- Part of the guard round a robot's wire spool: it closes the side next to the robot and carries the curved outer strip.
- The operator must see the wire through it.
- Datum: the spool's axis, and the outer face of a steel bracket behind the spool. That face is a disc 156 mm across and can be threaded.
- Curved strip: inside radius 172 mm, 255° round, its inner edge 20 mm from the datum face.
- Spool hub: a flange 110 mm across, from 25 to 33 mm. It is already in place when the guard goes on, from the front.
- Spool: 298 mm across, turning, its near side at 33 mm.
- Load: the guard's weight and an occasional knock.
- 400 a year.

Clear polycarbonate keeps the wire in view and takes a knock without shattering. The part is a flat disc cut on a router from 5 mm sheet. A laser would char polycarbonate of this thickness and spoil the edge for the glue.

The disc is 343.8 mm across, so the strip, with its 172 mm inside radius, fits round the rim with 0.1 mm for glue. The 5 mm edge is the bonding width.

The guard goes on after the hub, so the middle hole has to pass the 110 mm flange. I make it 114 mm.

Three M5 screws on a 138 mm circle hold the disc on 20 mm spacers. The circle lies between the hole and the edge of the bracket's 156 mm face. The disc then stands from 20 to 25 mm. The screw heads end at 30 mm, 3 mm short of the turning spool.

The part in build123d (millimetres):

```python
"""Guard back, about the spool's axis. z = 0 is the rear face of the 5 mm bracket, 5 mm behind the datum face; z points to the spool."""

import math
from typing import NamedTuple
from build123d import *

PITCH = {3: 0.5, 4: 0.7, 5: 0.8, 6: 1, 8: 1.25, 10: 1.5, 12: 1.75, 16: 1.5, 20: 1.5}  # M16 and M20: the fine threads of cable glands
CLEARANCE = {3: 3.4, 4: 4.5, 5: 5.5, 6: 6.6, 8: 9, 10: 11, 12: 13.5}
SHEET = 5
X, Y, Z = Vector(1, 0, 0), Vector(0, 1, 0), Vector(0, 0, 1)
ORIGIN = (0, 0)


def polar(radius, angle, centre=ORIGIN):
    return centre[0] + radius * math.cos(math.radians(angle)), centre[1] + radius * math.sin(math.radians(angle))


def circle_of(diameter, count, start=0):
    return [polar(diameter / 2, start + 360 * k / count) for k in range(count)]


def point(axis, spot, along):
    """The point at a spot of the plane across the axis: (y, z) for x, (x, z) for y, (x, y) for z."""
    return Vector(*{"x": (along, *spot), "y": (spot[0], along, spot[1]), "z": (*spot, along)}[axis])


class Bolts(NamedTuple):
    """A pattern of screws. The heads bear on the place's XY plane, and the shanks point to its -z."""

    place: Location
    spots: list
    size: int
    length: float
    grip: float  # from the head to the start of the tapped hole
    through: float = 0  # thickness of a wall that is tapped right through

    def on(self, place):
        return self._replace(place=place * self.place)

    def places(self):
        return [self.place * Pos(*spot) for spot in self.spots]

    @property
    def thread_depth(self):
        return self.through or math.ceil(self.length - self.grip + 1.5 * PITCH[self.size])

    @property
    def drill_depth(self):
        return self.through or self.thread_depth + math.ceil(2 * PITCH[self.size])


class Holes(NamedTuple):
    """Plain holes, drilled toward the place's -z."""

    place: Location
    spots: list
    diameter: float
    depth: float
    reamed: bool = False
    pointed: bool = False  # it ends in the drill's point

    def on(self, place):
        return self._replace(place=place * self.place)

    def places(self):
        return [self.place * Pos(*spot) for spot in self.spots]


POST_ANGLE = 73
GUARD_SPACER, GUARD_BACK_BORE, GUARD_BACK_THICKNESS, GLUE_LINE = (5.3, 12, 20), 114, 5, 0.1  # the clear back stands off the bracket, and its hole passes the hub's flange
GUARD_RADIUS = 172
GUARD_SPAN = (SHEET + GUARD_SPACER[2], 155)
GUARD_BOLTS = Bolts(Pos(0, 0, GUARD_SPAN[0] + GUARD_BACK_THICKNESS), circle_of(138, 3, POST_ANGLE), 5, 30, GUARD_SPACER[2] + GUARD_BACK_THICKNESS, SHEET)
CUT = Mode.SUBTRACT
AXES = {"x": X, "y": Y, "z": Z}


def outline(corners):
    """Lines (start, None, end) and arcs (start, middle, end) round corners (u, v) or (u, v, radius)."""
    turns = []
    for k, corner in enumerate(corners):
        here, radius = Vector(corner[:2]), corner[2] if len(corner) > 2 else 0
        back, on = ((Vector(corners[(k + step) % len(corners)][:2]) - here).normalized() for step in (-1, 1))
        half = math.radians(back.get_angle(on)) / 2
        reach = radius / math.tan(half)
        middle = here + (back + on).normalized() * radius * (1 / math.sin(half) - 1) if radius else None
        turns.append((here + back * reach, middle, here + on * reach))
    edges = []
    for turn, following in zip(turns, turns[1:] + turns[:1]):
        if turn[1] is not None:
            edges.append(turn)
        if (following[0] - turn[2]).length > 1e-6:
            edges.append((turn[2], None, following[0]))
    return edges


def sketch(plane, corners):
    with BuildSketch(plane) as shape:
        with BuildLine():
            for start, middle, end in outline(corners):
                Line(start, end) if middle is None else ThreePointArc(start, middle, end)
        make_face()
    return shape.sketch


def turned(profile, axis="z", centre=ORIGIN, mode=Mode.ADD):
    """Revolves corners (radius, along) about an axis."""
    outward = Y if axis == "x" else X
    origin = point(axis, centre, 0)
    revolve(sketch(Plane(origin, x_dir=outward, z_dir=outward.cross(AXES[axis])), profile), Axis(origin, AXES[axis]), mode=mode)


def disc(diameter, start, end, axis="z", centre=ORIGIN, mode=Mode.ADD, bore=0, edge=0):
    turned([(bore / 2, start), (diameter / 2, start, edge), (diameter / 2, end, edge), (bore / 2, end)], axis, centre, mode)


def cut_at(places, profile):
    with BuildPart() as tool:
        turned(profile)
    add([place * tool.part.solid() for place in places], mode=CUT)


def drill(*patterns):
    for holes in patterns:
        radius = holes.diameter / 2
        cut_at(holes.places(), [(0, 0), (radius, 0), (radius, -holes.depth), (0, -holes.depth - 0.6 * radius * holes.pointed)])


def clearance(bolts):
    return Holes(bolts.place, bolts.spots, CLEARANCE[bolts.size], bolts.grip)


with BuildPart() as back:
    disc(2 * (GUARD_RADIUS - GLUE_LINE), GUARD_SPAN[0], GUARD_SPAN[0] + GUARD_BACK_THICKNESS, bore=GUARD_BACK_BORE)
    drill(clearance(GUARD_BOLTS))

result = back.part
```
